- Track for one row of recirculating balls in a slider's carriage. Two per slider, 12,000 a year.
- Datum: the ball row's centre line; x points into the carriage.
- Seat: an aluminium groove 66 mm long and 5.1 mm high, centred on the row, its floor at x 3.35 mm. The groove's errors must not reach the track.
- Balls: 3 mm, greased, touching two flanks at 50° to the level. A matching track faces this one across the row, and the two must not touch.
- Balls enter and leave at both ends from plastic turns, at carriage speeds up to 900 mm/s.
- Worst static load: 108 N on one ball.
- The ball set is to run with 0.001 mm of preload at each flank.

A 108 N load on a 3 mm ball would dent aluminium, so the track is a separate bar of 100Cr6, milled, hardened and ground. At 2.9 x 5 mm it leaves 0.05 mm behind it and at each side for epoxy. While it sets, a ground gauge bar holds the carriage's two bars by their tracks, so the epoxy takes up the groove's errors.

The track is a gothic arch: two arcs of 1.56 mm radius, 0.52 of the ball's diameter. This close fit spreads the contact, and the two flanks let one row carry load both up and down. A slot 1.5 mm wide parts the flanks and leaves 1.2 mm of steel behind it.

The bar's face stops 0.4 mm short of the ball's centre, so there is 0.8 mm between facing bars.

A ball that met full preload at a square edge would knock. Each end is therefore ground open to 3.64 mm, narrowing to 3.03 mm at 1.5 mm in, then more gently until it meets the track's own 2.998 mm at 4.4 mm. The program's cone runs on to 2.98 mm at 6 mm, but cuts no steel there. The ball takes up its load gradually, at the price of fewer fully loaded balls.

CAD program (build123d, mm):

```python
"""Carriage rail."""

import math
from build123d import *

BALL_D = 3
ARCH_R, CONTACT_ANGLE = 0.52 * BALL_D, 50  # gothic arch: two arcs, each touched this far off the level
PRELOAD = 0.001  # at each flank; the balls are sorted in steps of 0.002 and chosen to the gauged tracks
TRACK_RELIEF = (1.5, 2.1)  # width and floor of the slot between the flanks
RUN_IN = [(3.64, 0), (3.03, 1.5), (2.98, 6)]  # lead-in and crown of the carriage's tracks: diameter, distance from the end
RAIL_T, RAIL_W, RAIL_GAP = 2.9, 5, 0.4  # the gap is from the ball's centre to the rail's face
CAR_L = 66
MID = Align.CENTER
LOW = Align.MIN


def facing(side, y, spots=((0, 0),), x=0, z=0):
    """Places at y whose own z points to the rear (1) or to the front (-1)."""
    return [Location((x + u, y, z + v), (-90 * side, 0, 0)) for u, v in spots]


def outline(corners):
    with BuildSketch() as shape:
        Polygon(*[c[:2] for c in corners], align=None)
        for x, y, radius in corners:
            if radius:
                fillet(shape.vertices().sort_by_distance((x, y, 0))[0], radius)
    return shape.sketch


def turned(profile):
    """A body of revolution about z from (diameter, z) corners."""
    with BuildPart() as body:
        revolve(Plane.XZ * outline([(d / 2, z, 0) for d, z in profile]), Axis.Z)
    return body.part


def arch_centres():
    """Of the upper and the lower flank, about the ball's centre."""
    off, angle = ARCH_R - BALL_D / 2 + PRELOAD, math.radians(CONTACT_ANGLE)
    return [(-off * math.cos(angle), -side * off * math.sin(angle)) for side in (1, -1)]


def arch():
    """The room between the two flanks of a track."""
    with BuildSketch() as room:
        upper, lower = arch_centres()
        with Locations(upper):
            Circle(ARCH_R)
        with Locations(lower):
            Circle(ARCH_R, mode=Mode.INTERSECT)
    return room.sketch


def rail(length):
    """The balls run along y; the rail lies at +x of them."""
    with BuildPart() as bar:
        with BuildSketch(Plane.XZ):
            with Locations((RAIL_GAP, 0)):
                Rectangle(RAIL_T, RAIL_W, align=(LOW, MID))
            add(arch(), mode=Mode.SUBTRACT)
            Rectangle(TRACK_RELIEF[1], TRACK_RELIEF[0], align=(LOW, MID), mode=Mode.SUBTRACT)
        extrude(amount=length / 2, both=True)
    return bar.part


with BuildPart() as bar:
    add(rail(CAR_L))
    with Locations(*facing(1, -CAR_L / 2), *facing(-1, CAR_L / 2)):
        add(turned([(0, 0), *RUN_IN, (0, RUN_IN[-1][1])]), mode=Mode.SUBTRACT)

result = bar.part
```
